Design the piece that locks a robot wheel's fixed axle into its carrier, a 30 mm thick aluminium bar. Datum: the axle's centre, midway through the bar.

1. The axle is 16 mm steel C45, bored 10 for the motor's leads, with a flat facing down, 7 below centre, along the bar's full thickness.
2. The bar's underside is 5 below centre, so its bore is open there and the flat stands 2 proud.
3. The underside has four M5 threads, 13 deep, on 27 (across the axle) by 14 (along it).
4. Motor torque on the axle peaks at 15 N m, both ways. It must not turn or work loose.
5. A brake covers the bar's outboard face. As the wheel moves up and down, the piece passes through an opening that reaches 25 to each side of the axle and 5 beyond the inboard face.
6. Indoor use; 2,000 a year.

The flat stands 2 mm proud of the bar, so a plain block screwed up against it touches only the axle, and all the screw force goes into the grip. No machined recess is needed: a piece sawn from aluminium flat bar with four drilled holes does it.

Four M5 screws at 2.5 N m pull about 2.5 kN each, 10 kN together. The flat is 7.7 mm wide, so it resists turning up to 10 kN x 3.8 mm = 38 N m, against 15 N m. Threadlocker keeps the screws from working loose.

They must not be tightened further, because the axle's bore leaves only 2 mm of wall under the flat. Taken as a strip built in at both sides of the bore, 30 mm long, that wall sees 10,000 x 10 / 24 = 4.2 N m in its middle, or 208 MPa, against a yield of about 340 MPa. At 5 N m it would see 417 MPa and yield.

The block itself is sized for screws tightened to 5 N m by mistake, 20 kN together. That force bends it between the screws, and this sets its thickness. The moment is 20,000 / 4 x (27 - 3.85) = 116 N m. Over 30 x 12 mm that gives 161 MPa, against a yield of about 275 MPa; an 8 mm block would see 362 MPa and yield.

It is 30 mm wide, like the bar, to stay clear of the brake, and 40 mm long, which leaves 5 mm at each end of the opening. The 5.5 mm holes clear the screws.

The part in FreeCAD (millimetres):

```python
"""Axle clamp. It bears on the axle's flat and presses the axle into the carrier's bore.

The origin is the middle of its underside, 19 below the axle's centre; x runs across the axle, y along it, and the top face meets the flat.
"""

import FreeCAD as App
import Part
from FreeCAD import Vector

CLEAR = {3: 3.4, 3.5: 3.9, 4: 4.5, 5: 5.5, 6: 6.6, 8: 8.4, 10: 10.5}
CARRIER = (124, 30, 76)
CLAMP_W = 40
CLAMP_T = 12
CLAMP_SCREWS = (27, 14)

clamp = Part.makeBox(CLAMP_W, CARRIER[1], CLAMP_T, Vector(-CLAMP_W / 2, -CARRIER[1] / 2, 0))
holes = [
    Part.makeCylinder(CLEAR[5] / 2, CLAMP_T + 2, Vector(x, y, -1))
    for x in (-CLAMP_SCREWS[0] / 2, CLAMP_SCREWS[0] / 2)
    for y in (-CLAMP_SCREWS[1] / 2, CLAMP_SCREWS[1] / 2)
]
clamp = clamp.cut(holes)

result = clamp
Part.show(result)
```
